- Middle shaft of a two-stage wheel drive; takes torque from a large gear and passes it to the wheel's internal ring gear. 40 a year.
- Datum: z along the shaft from the tyre's middle; the wheel's axis is parallel, 73 mm away.
- Ring gear: 90 internal teeth, module 2, 20°, z 40 to 58. The ratio here must be near 5.3.
- Bearings: roller, bore 20, z 71 to 85; roller, bore 15, z 105 to 116.
- Large gear: hub bore 18, z 85 to 105, 6 mm key, 16 long.
- Screw heads lie up to z 38: nothing may reach below that.
- Wheel torque 130 N m rated, 230 peak, 321 in an emergency stop; shaft speed about 400 rpm.
- Greased, sealed.

The ratio and the 73 mm centre distance together give 17 teeth: 90/17 = 5.29 and (90 − 17) x 2/2 = 73. Such a small pinion leaves no sound wall around a bore, so I cut it on the shaft itself.

Both bearings lie on one side, so the pinion overhangs. In an emergency stop the tooth force is about 3.8 kN, 29 mm from the first bearing's middle. That gives 110 N m of bending, and some 200 MPa at the key's seat with torsion included. 42CrMo4 takes this, and its teeth can be induction hardened.

The pinion is 20 mm wide, 1 mm over the ring gear at each side. Behind it the shaft is 26 mm, below the 29 mm tooth root, so the hob runs out freely. From there it steps down to 20, 18 and 15 mm, and bearing, gear and second bearing all go on from one end. The gear's seat is 18.02 mm, a light press fit that helps the key.

The part in build123d (millimetres):

```python
"""Countershaft."""

from math import acos, cos, degrees, pi, radians, sin, tan
from build123d import *

PRESS = 0.02
LEAD_IN = 0.5
KEY = 6
KEY_L = 22
KEY_SINK = 3.5
PINION_TEETH = 17
SLOW_MODULE = 2
BACKLASH = 0.08
BEARINGS = {"NJ202": (15, 35, 11), "NJ204": (20, 47, 14), "6204": (20, 47, 14), "61826": (130, 165, 18)}
COUNTER_BEARING_ZS = (71, 105)
POCKET_Z = 85
SLOW_PINION_ZS = (39, 59)
GEAR_BORE = 18
GEAR_KEY_L = 16
GEAR_KEY_Z = 95


def polar(r, angle, centre=(0, 0)):
    return centre[0] + r * cos(radians(angle)), centre[1] + r * sin(radians(angle))


def level(z):
    return Plane.XY.offset(z)


def side_view(x):
    return Plane.YZ.offset(x)


def slots(plane, points, length, width, angle=0):
    with BuildSketch(plane) as sketch:
        with Locations(*points):
            SlotOverall(length, width, rotation=angle)
    return sketch.sketch


def teeth(plane, module, count, addendum=1, dedendum=1.25, backlash=BACKLASH):
    """Involute teeth of 20 degrees, the first on +x."""
    pitch = module * count / 2
    base, tip, root = pitch * cos(radians(20)), pitch + addendum * module, pitch - dedendum * module
    foot = max(base, root)

    def point(k, r, side):
        roll = acos(base / max(r, base))
        half = (pi * module / 2 - backlash) / (2 * pitch) + tan(radians(20)) - radians(20) - tan(roll) + roll
        return polar(r, k * 360 / count + side * degrees(half))

    with BuildSketch(plane) as sketch:
        with BuildLine():
            edges = []
            for k in range(count):
                for side in (-1, 1):
                    edges.append(Edge.make_three_point_arc(*(point(k, r, side) for r in (foot, (foot + tip) / 2, tip))))
                    if foot > root:
                        edges.append(Edge.make_line(point(k, root, side), point(k, foot, side)))
                edges += [Edge.make_line(point(k, tip, -1), point(k, tip, 1)), Edge.make_line(point(k, root, 1), point(k + 1, root, -1))]
            add(edges)
        make_face()
    return sketch.sketch


def cut(sketch, depth):
    """Cuts into the piece behind the sketch, or in front of it if the depth is negative."""
    extrude(sketch, -depth, mode=Mode.SUBTRACT)


def turn(*profile):
    """Revolves corners (diameter, z) about z; a third number chamfers its corner."""
    with BuildSketch(Plane.XZ) as sketch:
        Polygon(*[(c[0] / 2, c[1]) for c in profile], align=None)
        for d, z, size in (c for c in profile if len(c) > 2):
            chamfer(sketch.vertices().sort_by_distance((d / 2, z, 0))[0], size)
    revolve(sketch.sketch, Axis.Z)


def key_seat(d, z, length=KEY_L, width=KEY, sink=KEY_SINK):
    cut(slots(side_view(d / 2 - sink), [(0, z)], length, width, 90), -width)


def hob(module, count, z0, z1):
    with BuildSketch(level(z1)) as gaps:
        Circle(module * (count + 4) / 2)
        add(teeth(Plane.XY, module, count), mode=Mode.SUBTRACT)
    cut(gaps.sketch, z1 - z0)


def xyz(vector):
    return [round(v, 4) + 0 for v in vector]


def point(at, *local):
    return xyz((at * Pos(*local)).position)


(z0, z1), (inner, outer), tip = SLOW_PINION_ZS, COUNTER_BEARING_ZS, SLOW_MODULE * (PINION_TEETH + 2)
large, small, end = BEARINGS["NJ204"][0] + PRESS / 2, BEARINGS["NJ202"][0] + PRESS / 2, outer + BEARINGS["NJ202"][2]
with BuildPart() as piece:
    turn((0, z0), (tip, z0), (tip, z1), (26, z1), (26, inner), (large, inner), (large, POCKET_Z, LEAD_IN), (GEAR_BORE + PRESS, POCKET_Z),
        (GEAR_BORE + PRESS, outer, LEAD_IN),
         (small, outer), (small, end, LEAD_IN), (0, end))
    hob(SLOW_MODULE, PINION_TEETH, z0, z1)
    key_seat(GEAR_BORE, GEAR_KEY_Z, GEAR_KEY_L)

result = piece.part
```
